Water tanks lift out of a cleaning robot's dock by hand. Each stands on a deck and must connect to its hoses simply by being set down. Design the connector, 400,000 a year.

Datum: the port's axis, with z = 0 at the deck's upper face, on which the tank rests.

- Deck: a 13 mm hole from z = −4.0 to −1.6, under a counterbore of 18.4 mm that is 1.6 mm deep.
- Tank: a standpipe with a 13 mm bore, open at z = 0, lowered straight down. The deck's walls let it come down about 2 mm too far forward or back. The tank must rest on the deck and not on the connector.
- Below the deck: a hose of 4 mm bore and 6 mm outside; at one port in four, a hose of 3 mm outside.
- It seals against 12 kPa of vacuum and against water with detergent.
- It stays in the deck when the tank is pulled off, and goes in without tools.

One soft piece can be seal, plug and hose stub together, so I mould it in silicone, which withstands water and detergent. The mould parts at the flange.

The plug is 13.9 mm across in a 13 mm bore, so its wall is squeezed by 0.45 mm all round. The deck lets the tank come down about 2 mm off centre. A tip of 11.2 mm would find the bore only within 0.9 mm, and the standpipe's edge could land on it. So the plug ends in a nose 5.5 mm long that narrows to 7.6 mm: it finds the bore from 2.7 mm off, and its flank, about 30° from the axis, is steep enough for the edge to slide down. Inside, the nose narrows from 7.4 to 5 mm, which leaves a wall of 1.3 mm at the tip; the silicone stretches by half to come off the mould's core. The flange, 18 mm across and 1.5 mm thick, lies in the counterbore and ends 0.1 mm below the deck's face, so the tank rests on the deck.

A bead of 14.2 mm under the 13 mm hole resists the pull when the tank leaves. Its lower side is conical, so the port presses in from above.

The stub is 6.0 to 6.4 mm outside with a 4 mm bore. It can't carry the hose by itself: to go over it the hose would have to stretch by half, but the stub's wall is only 1 mm, like the hose's, and about as soft. Both would give, the stub to about 5 mm outside, which leaves 2.2 mm of its bore, or it folds. So a rigid straight connector for 4 mm bore goes into the stub and the hose, end to end; its grip without a clip is to be tested. The port's 4 mm bore is 8 mm long, and a longer connector runs on into the wider bore of the plug. For the 3 mm hose it is a reducing connector, whose small end must match that hose's bore, which the brief doesn't give.

The model below shows the port alone, without its connector. The part in CadQuery (millimetres):

```python
"""Tank port. Plugs into a standpipe from below, and takes a hose by a rigid connector; its flange and bead hold it in the deck.

Here z = 0 lies 2.5 mm below the deck's upper face."""

import cadquery as cq

# the long nose finds a standpipe that comes down off centre
port = (
    cq.Workplane("XZ")
    .polyline([
        (2, -9), (3, -9), (3.2, -3.4), (6, -3.4), (7.1, -2), (7.1, -1.5), (6.45, -1.5), (6.45, 0.9),
        (9, 0.9), (9, 2.4), (6.95, 2.4), (6.9, 6.5), (3.8, 12), (2.5, 12), (3.7, 6.5),
        (3.6, 0), (2, -1),
    ])
    .close()
    .revolve(360, (0, 0, 0), (0, 1, 0))
)

result = port
```
